- Purpose: the moving half of the end stop at a robot arm's second joint.
- Datum: the reducer's axis and its flange face, with 0° at one flange screw.
- Sits on the flange, outside a housing of radius 57.5 and inside the flange's radius of 73.5. It shares the M5 screws at 0° and 30° on a 132 mm circle, and an 8 mm hardened pin at 15° on the same circle. The pin's shank measures 8.02 mm and stands 11 mm out of the flange.
- Runs in a track that reaches radius 75.2 and is 16.5 mm deep from the flange face.
- Two cast aluminium lugs in the track, with faces 268.5° apart, come within 6 mm of the flange.
- The joint turns 213.5°; first touch is due 0.5° past each end.
- A rubber block, 6 x 10 x 4 mm, is glued at each end. It may be squeezed by a quarter, then metal must take over.
- Peak torque 333 N m.
- Closed, dry joint; 300 a year.

First touch to first touch is 214.5°, so striker and rubber together must fill 268.5 - 214.5 = 54°. That puts the rubber faces 27° to each side of the pin.

The body is a ring segment from radius 58 to 72.5 and 15 mm thick, which leaves 1.5 mm under it in the track. Its steel ends stand 1 mm behind the rubber faces. A block 4 mm thick is therefore flush after a quarter of squeeze, and the steel beside it meets the lug. Each block sits in a notch with 1 mm of room to bulge. The wide steel land lies outside the notch, where the lever is longest.

At peak torque the pin takes 333 / 0.066 = 5.0 kN, or 100 MPa in shear, even if the screws take none of the push. They must still keep the segment from turning about the pin. At worst the lug pushes on the land's outer edge, with 333 / 0.0725 = 4.6 kN at 72.5 - 66 cos 27° = 13.7 mm from the pin, or 63 N m. The screws sit 17.2 mm to each side of the pin and take 1.8 kN each, or 130 MPa on 14.2 mm², which an M5 screw bears. The pin's hole is reamed right through to 8 H7. The shank is 0.005 to 0.02 mm larger, so the segment is pressed on, with the flange and the pin's far end backed up, or the pin could slide back through the flange. Counterbores 5 mm deep sink the screw heads flush.

The segment is laser-cut from C45 plate, then drilled and blackened, which adds almost nothing to the fits.

The model, in build123d:

```python
"""J2 striker."""

from collections import namedtuple
from math import cos, radians, sin
from build123d import *

CLEARANCE = {3: 3.4, 4: 4.5, 5: 5.5, 6: 6.6, 8: 9, 10: 11}
HEAD = {3: 5.5, 4: 7, 5: 8.5, 6: 10, 8: 13, 10: 16}  # ISO 4762
Hollow = namedtuple("Hollow", "od flange pcd hole body depth out end bore shaft out_d out_pcd screw in_d in_pcd in_screw pin out_pin")
SIZE_32 = Hollow(147, 11, 132, 5.5, 115, 32.5, 25, 39.5, 36, 44, 97, 72, 5, 54, 45, 4, 8, 6)
RING_SCREWS = 12
PIN_AT = 15
REGISTER = 2.5
HardStop = namedtuple("HardStop", "unit recess floor lug track thick buffer")  # the recess round the reducer, its floor, the lugs' height on it, the track's depth in it, the striker's thickness
STRIKER_HALF = 27
LARGE_BUFFER = (6, 10)
BUFFER_T = 4
BUFFER_PROUD, BUFFER_ROOM, BUFFER_LIP = 1, 1, 1.5  # a buffer stands in a notch, with room to bulge; squeezed by a quarter it is flush, and the steel beside it takes the load


def polar(r, angle, centre=(0, 0)):
    return centre[0] + r * cos(radians(angle)), centre[1] + r * sin(radians(angle))


def circle_of(pcd, count, start=0, centre=(0, 0)):
    return [polar(pcd / 2, start + 360 * k / count, centre) for k in range(count)]


J2_FACE = 34
J2_STOP = HardStop(SIZE_32, SIZE_32.od + 4, J2_FACE + REGISTER, 5.5, 5, 15, LARGE_BUFFER)
FACING = {"X": ((0, 1, 0), (1, 2)), "Y": ((1, 0, 0), (0, 2)), "Z": ((1, 0, 0), (0, 1))}


def on(way, level, spots=((0, 0),)):
    """Places on the face that looks along way ("+Z"); a spot has the two other coordinates in their order."""
    axis, (across, others) = "XYZ".index(way[1]), FACING[way[1]]
    places = []
    for spot in spots:
        origin, normal = [level] * 3, [0, 0, 0]
        origin[others[0]], origin[others[1]] = spot
        normal[axis] = int(way[0] + "1")
        places.append(Location(Plane(origin, across, normal)))
    return places


def turned(profile):
    """A body of revolution about Z from its corners (r, z)."""
    with BuildPart() as part:
        with BuildSketch(Plane.XZ):
            with BuildLine():
                Polyline(*profile, close=True)
            make_face()
        revolve(axis=Axis.Z)
    return part.part


def sink(places, profile):
    with Locations(*places):
        add(turned(profile), mode=Mode.SUBTRACT)


def drilled(places, d, depth):
    """Holes through a wall of that depth."""
    sink(places, [(0, 0), (d / 2, 0), (d / 2, -depth), (0, -depth)])


def bored(places, d, depth, lead=0, over=0, fit=False, through=False):
    """Round seats with a flat floor, cleared for over above their mouth; fit: to H7."""
    mouth = [(d / 2 + lead, over), (d / 2 + lead, 0), (d / 2, -lead)] if lead else [(d / 2, over)]
    sink(places, list(dict.fromkeys([(0, over), *mouth, (d / 2, -depth), (0, -depth)])))


def pinned(places, d, depth):
    """Pin holes through a wall of that depth, H7."""
    bored(places, d, depth, 0.3, fit=True, through=True)


def oblong(x0, x1, y0, y1, r=0):
    with BuildSketch() as sketch:
        with Locations(((x0 + x1) / 2, (y0 + y1) / 2)):
            Rectangle(x1 - x0, y1 - y0)
        if r:
            fillet(sketch.vertices(), r)
    return sketch.sketch


def sector(r0, r1, a0, a1, r):
    with BuildSketch() as sketch:
        with BuildLine():
            ThreePointArc(polar(r1, a0), polar(r1, (a0 + a1) / 2), polar(r1, a1))
            Line(polar(r1, a1), polar(r0, a1))
            ThreePointArc(polar(r0, a1), polar(r0, (a0 + a1) / 2), polar(r0, a0))
            Line(polar(r0, a0), polar(r1, a0))
        make_face()
        fillet(sketch.vertices(), r)
    return Sketch([f if f.normal_at().Z > 0 else -f for f in sketch.faces()])


def buffer_notch(start, size, side):
    """For a buffer whose face lies on X and whose back looks toward side; the steel beside it begins at the radius start."""
    return oblong(start + BUFFER_LIP, start + BUFFER_LIP + size[0] + BUFFER_ROOM, *sorted((0, side * BUFFER_T)))


stop = J2_STOP

unit, m = stop.unit, stop.unit.screw
screws, ends, inner = circle_of(unit.pcd, RING_SCREWS)[:2], (PIN_AT - STRIKER_HALF, PIN_AT + STRIKER_HALF), unit.body / 2 + 0.5
with BuildPart() as part:
    with BuildSketch():
        add(sector(inner, unit.od / 2 - 1, *ends, 1))
        for side, end in zip((1, -1), ends):
            add(Rot(0, 0, end) * oblong(0, unit.od, -BUFFER_PROUD, BUFFER_PROUD), mode=Mode.SUBTRACT)
            add(Rot(0, 0, end) * buffer_notch(inner, stop.buffer, side), mode=Mode.SUBTRACT)
    extrude(amount=stop.thick)
    bored(on("+Z", stop.thick, screws), HEAD[m] + 0.5, m)
    drilled(on("+Z", stop.thick - m, screws), CLEARANCE[m], stop.thick - m)
    pinned(on("+Z", stop.thick, [polar(unit.pcd / 2, PIN_AT)]), unit.pin, stop.thick)

result = part.part
```
